One adapter joins a gripper, a camera and a cable conduit to a robot's wrist. Datum: the tool axis at the wrist's face. 100 a year, in coolant mist.

- Wrist: ISO 9409-1-50-4-M6, with a 31.5 mm recess, four M6 on a 50 mm circle at 45° and a 6 mm dowel at x = -25.
- Gripper: body 58 × 94 mm, bolted from its own side by M5 at (±21, ±36), with 4 mm dowels at (0, ±36).
- Camera bracket: 34 mm wide, upright at x = 72, centred on y = 0, with M4 at y = ±5.5 and 3 mm dowels at y = ±13, all 6 mm out from the wrist's face. It must return to the same place after removal.
- Conduit bracket: 38 mm wide, in the same plane, centred on y = -37, with M4 at ±12 from there, also 6 mm out.
- Two 4 mm air tubes and a 3 mm lead pass through near (53, -37).
- Load: 10 kg, centred 100 mm out.

Gripper and camera need a true position to the tool axis, so I mill the plate from 6061 and anodise it. A 31.45 mm spigot, 4 mm high, centres it in the wrist, and a pressed 6 mm dowel sets its angle.

The plate is 12 mm thick. That gives the gripper's M5 screws up to 12 mm of thread, and leaves 4 mm of metal on each side of the M4 threads in the edge. The M6 heads are sunk 7 mm, so the gripper sits flat over them. The load's 10 N m pulls at most about 200 N on any of those M6 screws.

A tongue reaches out to x = 72, and its end face carries both brackets. One camera dowel goes in a reamed hole and the other in a slot 4 mm long. The first places the bracket and the second only stops it turning, so small errors in spacing don't jam it. A 22 mm hole in the tongue passes the tubes and lead.

CAD program (build123d, mm):

```python
"""Tool plate."""

import math
from functools import cache
from build123d import *

TOOL_FACE = 170
J6_FACE = 155
PITCH = {2.5: 0.45, 3: 0.5, 4: 0.7, 5: 0.8, 6: 1, 8: 1.25, 10: 1.5}
CLEAR = {2.5: 2.9, 3: 3.4, 4: 4.5, 5: 5.5, 6: 6.6, 8: 9, 10: 11}
HEAD = {2.5: 4.5, 3: 5.5, 4: 7, 5: 8.5, 6: 10, 8: 13, 10: 16}
PRESS = 0.02
SLIP = 0.02
ISO_PCD = 50
ISO_RECESS = 31.5
FLANGE_H = TOOL_FACE - J6_FACE
TOOL_PLATE_T = 12
GRIPPER_Z = FLANGE_H + TOOL_PLATE_T
GRIPPER_SCREWS = [(x, y) for x in (-21, 21) for y in (-36, 36)]
GRIPPER_DOWELS = [(0, -36), (0, 36)]
CAMERA_X = 72
CAMERA_W = 34
STRAP_X = 112
GLAND_AT, GLAND_PLATE_W, LEAD_HOLE_X = (-37, STRAP_X - J6_FACE), 38, 53
DOWN = (Align.CENTER, Align.CENTER, Align.MAX)
UP = (Align.CENTER, Align.CENTER, Align.MIN)


def polar(r, angle):
    return r * math.cos(math.radians(angle)), r * math.sin(math.radians(angle))


def circle_of(pcd, count, start=0):
    return [polar(pcd / 2, start + 360 * k / count) for k in range(count)]


def both(v):
    return -v, v


def level(z, way=1):
    """A level face at z that looks up (1) or down (-1)."""
    return Plane((0, 0, z), (1, 0, 0), (0, 0, way))


def side(x, way=1):
    """An upright face at x; on it, points are (y, z) when it looks toward +x."""
    return Plane((x, 0, 0), (0, way, 0), (way, 0, 0))


def bosses(face, points, d, height, mode=Mode.ADD):
    with Locations(face), Locations(*points):
        Cylinder(d / 2, height, align=UP, mode=mode)


def drill(face, points, d, depth):
    with Locations(face), Locations(*points):
        Cylinder(d / 2, depth, align=DOWN, mode=Mode.SUBTRACT)


def tap(face, points, d, depth):
    """Blind threads; the tap drill goes three pitches deeper."""
    drill(face, points, d, depth)
    drill(face, points, round(d - PITCH[d], 1), depth + 3 * PITCH[d])


def ream(face, points, d, depth):
    """Blind holes for dowels; the drill goes deeper than the reamer."""
    drill(face, points, d + SLIP, depth)
    drill(face, points, d - 0.2, depth + 2)


def counterbore(face, points, d, depth, sunk):
    drill(face, points, CLEAR[d], depth)
    drill(face, points, HEAD[d] + 1, sunk)


def outline(*points):
    return Face(Wire.make_polygon(points))


def iso_bolts():
    return circle_of(ISO_PCD, 4, 45)


ISO_DOWEL = [(-ISO_PCD / 2, 0)]
TONGUE_Z = FLANGE_H + TOOL_PLATE_T / 2
CAMERA_FOOT, CAMERA_DOWELS = [(y, TONGUE_Z) for y in both(5.5)], [(y, TONGUE_Z) for y in both(13)]
CAMERA_DOWEL_D, CAMERA_DOWEL_DEPTH, CAMERA_SLOT_L = 3, 5, 4  # one dowel places the bracket; the other, in a slot, only keeps it from turning
GLAND_FOOT = [(GLAND_AT[0] + y, TONGUE_Z) for y in both(12)]


@cache
def make_tool_plate():
    """Its tongue carries the camera and the conduit's end, each on a bracket of its own.
    The wrist's face lies at z = 15 here, not at 0; +z points out to the gripper."""
    x, y, near, far = 33, 45, GLAND_AT[0] - GLAND_PLATE_W / 2, CAMERA_W / 2
    with BuildPart() as plate:
        with BuildSketch(level(FLANGE_H)) as plan:
            add(outline((-x, y), (-x, -y), (x - 11, -y), (x + 3, near), (CAMERA_X, near), (CAMERA_X, far), (x, far), (x, y)))
            fillet([v for v in plan.vertices() if v.X < CAMERA_X - 1], 8)
        extrude(amount=TOOL_PLATE_T)
        bosses(level(FLANGE_H, -1), [(0, 0)], ISO_RECESS - 0.05, 4)
        top = level(GRIPPER_Z)
        counterbore(top, iso_bolts(), 6, TOOL_PLATE_T, 7)
        drill(top, ISO_DOWEL, 6 - PRESS, TOOL_PLATE_T)
        drill(top, GRIPPER_SCREWS, 5, TOOL_PLATE_T)
        drill(top, GRIPPER_DOWELS, 4 - PRESS, TOOL_PLATE_T)
        drill(top, [(LEAD_HOLE_X, GLAND_AT[0])], 22, TOOL_PLATE_T)
        tap(side(CAMERA_X), CAMERA_FOOT + GLAND_FOOT, 4, 12)
        ream(side(CAMERA_X), CAMERA_DOWELS[1:], CAMERA_DOWEL_D, CAMERA_DOWEL_DEPTH)
        with BuildSketch(side(CAMERA_X)):
            with Locations(CAMERA_DOWELS[0]):
                SlotOverall(CAMERA_SLOT_L, CAMERA_DOWEL_D + SLIP)
        extrude(amount=-CAMERA_DOWEL_DEPTH, mode=Mode.SUBTRACT)
    return plate.part


result = make_tool_plate()
```
